- Frame member of a rough-ground robot's body. It joins the upright at each corner of the nose and tail to the cross beam above, and carries the edge of a sloping cover.
- Datum: the outer knee, where the upright's face ends. The beam's lower outer edge lies 195 mm back and 232 mm up from it, so the slope is 50 degrees.
- Below: an upright of 60 x 30 mm box tube (60 across the body), its top cut at 20 degrees from square.
- Above: the flat underside of a beam 40 mm wide.
- Cover screws: two M5, 50 and 250 mm up the slope from the knee, on the tube's centre line. The inside cannot be reached after welding.
- Load: the boot of a 100 kg person climbing up, anywhere on it.
- Outdoors, mud and water; welded and painted with the frame.
- 240 a year.

The upright settles the section. The same 60 x 30 x 3 S235 tube, cut at the same 20 degrees, meets it wall to wall, so the mitre welds all round. The upper end is cut at 40 degrees to lie flat under the beam. There it measures 30 / sin 50 = 39 mm, which just fits the beam's 40.

Strength is no issue: 981 N in the middle of 310 mm gives 76 N m, or 16 MPa. The width earns its keep as a seat for the cover.

Two 7 mm holes go through the front wall only, for closed M5 rivet nuts, since nobody can hold a nut inside. They are drilled after welding, so weld shrinkage does not move them. Everything else is two saw cuts, with no tooling.

The model, in FreeCAD:

```python
"""Slope tube, with z up the slope and its outer face toward -y. The origin is on the centre line in the mitre: from the knee, 15 mm in from the outer face and 5.5 mm up the slope."""

import FreeCAD as App
import Part
from FreeCAD import Vector
from math import radians, sin, tan

SILL_Z, TOP_Z, NOSE_Y = 280, 834, -625
RAIL_W, RAIL_H, TUBE_WALL, TUBE_R = 60, 30, 3, 4
BEAM_H, HEAD_Y, SLOPE = 60, -430, 50
FLOOR_Z, HEAD_Z = SILL_Z + RAIL_H, TOP_Z - BEAM_H
KNEE_Z = HEAD_Z - (HEAD_Y - NOSE_Y) * tan(radians(SLOPE))
MITRE = (90 - SLOPE) / 2
UPRIGHT_L = KNEE_Z - FLOOR_Z - RAIL_H / 2 * tan(radians(MITRE))
RIVET_D = 7
SLOPE_SCREWS = (50, 250)


def rounded_bar(w, h, r, z0, z1):
    bar = Part.makeBox(w, h, z1 - z0, Vector(-w / 2, -h / 2, z0))
    return bar.makeFillet(r, [e for e in bar.Edges if e.BoundBox.ZLength > 1])


def box_tube(w, h, wall, length, start, end, holes):
    outer = rounded_bar(w, h, TUBE_R, -h, length + h)
    inner = rounded_bar(w - 2 * wall, h - 2 * wall, TUBE_R - wall, -h, length + h)

    # Side view of the mitred ends, wider than the tube
    low, high = h * tan(radians(start)), h * tan(radians(end))
    side = Part.makePolygon([
        Vector(-w, -h, -low),
        Vector(-w, h, low),
        Vector(-w, h, length + high),
        Vector(-w, -h, length - high),
        Vector(-w, -h, -low),
    ])
    mitred = Part.Face(side).extrude(Vector(2 * w, 0, 0))

    part = outer.cut(inner).common(mitred)
    for x, z in holes:
        part = part.cut(Part.makeCylinder(RIVET_D / 2, h, Vector(x, 0, z), Vector(0, -1, 0)))
    return part


result = box_tube(
    RAIL_W, RAIL_H, TUBE_WALL,
    (HEAD_Z - FLOOR_Z - UPRIGHT_L) / sin(radians(SLOPE)),
    MITRE, 90 - SLOPE,
    [(0, up - RAIL_H / 2 * tan(radians(MITRE))) for up in SLOPE_SCREWS],
)
Part.show(result)
```
